- Connects a central liquid line to one of six others by turning against a flat, clear acrylic face.
- Datum: centre of that face; angles anticlockwise seen from the front, sizes in mm.
- The face has a 1 mm hole at the centre and six more on a radius of 4.5, 60 degrees apart. At rest the one at 180 degrees is connected.
- Behind, at a depth of 4, lies a steel shaft's head, 14 across. Two 2 mm pins stand 1.5 out of it on a radius of 4.5, at 60 and 270 degrees.
- Housing: 15 bore, widened to 17 over the first 3.4.
- Springs press rotor and face together with 215 N.
- Liquid: aqueous, 6.8 bar, about 11 when a line blocks. The liquid held between lines should be a few microlitres.
- Life: 50,000 turns at least, without scoring the acrylic.
- Quantity: 60 a year.

Acrylic scratches easily, so the rotor is PTFE filled with 25% aromatic polyester, a soft filler. It is turned, then its groove is milled.

The sealing face is 12.8 mm across. The 215 N on its 129 mm² give 1.7 MPa, above the 1.1 MPa of a blocked line, and 1.4 mm of land remains outside the outer holes. A 1 mm chamfer leads out to the 14.8 mm body, whose rear end turns in the 15 mm bore.

One groove, 1 mm wide and 0.8 mm deep, runs from the centre to the outer holes and holds 4.2 µL.

At a wear rate of 2e-6 mm³/N m and 28 mm of sliding per turn, the face loses about 0.1 µm in a thousand turns, or 5 µm over the required life.

Two blind holes of 2.05 mm take the pins. They end 1.6 mm short of the face. As the pins are not opposite each other, the groove can point only one way.

CAD program (build123d, mm):

```python
"""Selector rotor. Its groove joins the centre hole to one outer hole at a time. PTFE filled with 25% aromatic polyester, which spares the acrylic and wears 0.1 um in a thousand turns"""

from math import cos, radians, sin, tan
from build123d import *

UP = (0, 0, 1)
ON = (Align.CENTER, Align.CENTER, Align.MIN)
BREAK, LEAD_IN = 0.3, 0.5


def polar(r, angle):
    return r * cos(radians(angle)), r * sin(radians(angle))


HOLE_R = 4.5
HOLE_D = 1
ROTOR_D, ROTOR_FACE_D, ROTOR_T, GROOVE_DEPTH, GROOVE_ANGLE = 14.8, 12.8, 4, 0.8, 180
ROTOR_PINS = [polar(4.5, a) for a in (270, 60)]  # not opposite, so that the rotor goes on one way only


def hole(start, way, d, depth, point=False):
    """A hole from start along way, with a flat floor or a 118 degree drill's point."""
    with Locations(Plane(start, z_dir=way)):
        Cylinder(d / 2, depth, align=ON, mode=Mode.SUBTRACT)
        if point:
            with Locations((0, 0, depth)):
                Cone(d / 2, 0, d / 2 / tan(radians(59)), align=ON, mode=Mode.SUBTRACT)


def lead_in(start, way, d, size=LEAD_IN):
    with Locations(Plane(start, z_dir=way)):
        Cone(d / 2 + size, d / 2 - size, 2 * size, align=ON, mode=Mode.SUBTRACT)


def section(*outline):
    """Half the section of a round piece, from its corners (diameter, z)."""
    with BuildSketch(Plane.XZ) as half:
        with BuildLine():
            Polyline([(d / 2, z) for d, z in outline], close=True)
        make_face()
    return half.sketch


def solid(outline):
    """The section of a round piece without a bore."""
    return section((0, outline[0][1]), *outline, (0, outline[-1][1]))


ROTOR_OUTLINE = [(ROTOR_D - 2 * BREAK, -ROTOR_T), (ROTOR_D, BREAK - ROTOR_T), (ROTOR_D, (ROTOR_FACE_D - ROTOR_D) / 2), (ROTOR_FACE_D, 0)]
ROTOR_HOLE = 2.05
ROTOR_HOLE_DEPTH = 1.8

with BuildPart() as rotor:
    revolve(solid(ROTOR_OUTLINE))
    with BuildSketch():
        SlotCenterPoint(polar(HOLE_R / 2, GROOVE_ANGLE), (0, 0), HOLE_D)
    extrude(amount=-GROOVE_DEPTH, mode=Mode.SUBTRACT)
    for x, y in ROTOR_PINS:
        hole((x, y, -ROTOR_T), UP, ROTOR_HOLE, ROTOR_HOLE_DEPTH, point=True)
        lead_in((x, y, -ROTOR_T), UP, ROTOR_HOLE, BREAK)

result = rotor.part
```
